Six of these carry a small indoor robot on its rubber tracks, so 12,000 are needed a year. Taking the track's middle plane as zero and outward as positive, the wheel runs freely on a 3 mm steel axle 12.9 mm above the floor, between a side frame at -13.25 mm and a 4.6 mm cap whose inner face is at 1.7 mm and outer face at 7.35 mm; the track is 2.9 mm thick and has guide lugs 1.4 mm high, from 2.7 to 5.2 mm each side of the middle. The load reaches about 10 N at the middle plane when the drive stalls.

Axle height less track thickness gives a radius of 10 mm. The 20 mm band is 4.7 mm wide and runs between the guide lugs with 0.35 mm each side. Beside it the rim drops by 1.4 mm, so the lugs' tips rest there.

At 12,000 a year it is moulded in ABS, with a 1.3 mm rim and a 1.5 mm web. The band is crowned by 0.04 mm, and the mould parts round that crown. Under the band the rim is 1.3 + 1.4 = 2.7 mm thick. It cools last there and can sink by more than the crown, so the bands of the first mouldings are measured and the packing pressure is set by them.

A long 6 mm hub reaches inward to 0.3 mm from the frame and does the work of a separate spacer. The bore is 3.15 mm at its outer end and widens inward with draft. It ends 1.5 mm outside the load, so the pressure peaks at 2 × 10 / (3 × 4.5) = 1.5 MPa. A 4.8 mm recess takes the cap and leaves 0.2 mm of end play against it.

The model, in build123d:

```python
"""Road wheel."""

import math
from build123d import *

DRAFT, BORE_DRAFT = 1, 0.55  # on mouldings
LEAD_IN = 0.3
TRACK_Y = 45.75
RUNNING_BORE = 3.15  # of the wheels
FRAME_Y = 32.5
LUG_H = 1.4
ROAD_D = 20
BAND_W = 4.7
RIM_OUT, RIM_IN, WHEEL_WALL = 5.85, -3.6, 1.3
HUB_D, HUB_IN, NAVE_D, NAVE_OUT = 6, FRAME_Y + 0.3 - TRACK_Y, 7.2, 6.85
WEB_OUT = 2.35
WEB_IN = 0.85
ROOT_R = 0.4
CAP_D = 4.6
CAP_IN = 1.7
CAP_SEAT = CAP_IN - 0.2


def slope(height, angle=DRAFT):
    return height * math.tan(math.radians(angle))


def section(points):
    """A turned or moulded section of (radius, z) points, ready to revolve."""
    with BuildSketch(Plane.XZ) as sketch:
        with BuildLine():
            Polyline(*points, close=True)
        make_face()
    return sketch.sketch


def wheel_bore():
    """From the cap's seat down the bore and back up the inner hub."""
    bore, hub, seat = RUNNING_BORE / 2, HUB_D / 2, CAP_D / 2 + 0.1
    mouth = bore + slope(CAP_SEAT - HUB_IN, BORE_DRAFT)
    return [(seat, CAP_SEAT), (bore, CAP_SEAT), (mouth, HUB_IN + LEAD_IN), (mouth + LEAD_IN, HUB_IN), (hub - 0.2, HUB_IN)]


def web_roots(wheel, inside, *heights):
    """The inside corners where a wheel's web meets hub and rim."""
    return [e for e in wheel.edges().filter_by(GeomType.CIRCLE) if e.radius < inside + 0.01 and any(abs(e.arc_center.Z - z) < 0.001 for z in heights)]


band, rim, seat = ROAD_D / 2, ROAD_D / 2 - LUG_H, CAP_D / 2 + 0.1
inside, half = rim - WHEEL_WALL, BAND_W / 2
with BuildPart() as wheel:
    revolve(section([
        *wheel_bore(), (HUB_D / 2, WEB_IN), (inside, WEB_IN), (inside + 0.1, RIM_IN), (rim - 0.05, RIM_IN), (rim, -half),
        (band - 0.04, -half), (band, 0), (band - 0.04, half), (rim, half), (rim - 0.06, RIM_OUT), (inside + 0.06, RIM_OUT), (inside, WEB_OUT),
        (NAVE_D / 2 + 0.08, WEB_OUT), (NAVE_D / 2, NAVE_OUT), (seat + 0.1, NAVE_OUT)]), Axis.Z)
    rounded = [e for e in wheel.edges().filter_by(GeomType.CIRCLE) if e.radius > rim - 0.1 and abs(e.radius - rim) > 0.01 and e.radius < band - 0.01]
    fillet(rounded, ROOT_R)
    fillet(web_roots(wheel, inside, WEB_IN, WEB_OUT), ROOT_R)
    fillet(wheel.faces().sort_by(Axis.Z)[-1].edges(), LEAD_IN)

result = wheel.part
```
